A furnace basket of 420 mm bore has a flat shelf, 320 mm wide, whose underside lies 136 mm below the basket's axis, and five of these supports, 160 mm apart, carry it; that makes 75 a year. The charge, with tray and shelf about 1.3 kN, comes down through two rails 88 mm either side of the middle. It leaves through the shell into two skids that stand outside it, 35° either side of the lowest point; all this happens at up to 950 °C in circulating gas, which should also reach the space under the shelf.

Skids and rails don't line up: at the shell the skids stand 120 mm from the middle, the rails 88. Each rib takes 130 N per side over that 32 mm step, a moment of 4.2 Nm. A web of 4 mm stainless 310 that fills the segment under the shelf is 55 mm high at the rail, so it sees 4,200 × 6/(4 × 55²) = 2.1 N/mm². The steel creeps 1 % in 1,000 hours at about 6, so that will last.

The lower edge follows the bore's 210 mm radius and seats along the shell, to which the two end ribs are welded. I cut the ends off at 300 mm width, where the web is still 11 mm high, because the full segment would run out to a feather edge.

Three 30 mm holes, 60 apart, let gas pass along under the shelf. The outer ones end 75 mm from the middle, inside the rails, so the path from rail to skid stays whole. Everything comes from one laser cut.

The part in CadQuery (millimetres):

```python
"""Shelf rib."""

import math
import cadquery as cq

GUIDE_R = 210
SHELF_W = 320
SHELF_DROP = 136
SHELF_RIB_T = 4
SHELF_RIB_HOLE = 30
SHELF_RIB_HOLE_PITCH = 60


def make_shelf_rib():
    """Takes the charge from the shelf straight to both skids: with 100 kg, shelf and ribs bear under 3 N/mm2"""
    half_w = (SHELF_W - 20) / 2
    side_y = -math.sqrt(GUIDE_R**2 - half_w**2)
    hole_y = -SHELF_DROP - SHELF_RIB_HOLE
    return (
        cq.Workplane("XY")
        .moveTo(-half_w, -SHELF_DROP)
        .lineTo(half_w, -SHELF_DROP)
        .lineTo(half_w, side_y)
        .threePointArc((0, -GUIDE_R), (-half_w, side_y))
        .close()
        .pushPoints([(i * SHELF_RIB_HOLE_PITCH, hole_y) for i in (-1, 0, 1)])
        .circle(SHELF_RIB_HOLE / 2)
        .extrude(SHELF_RIB_T)
    )


result = make_shelf_rib()
```
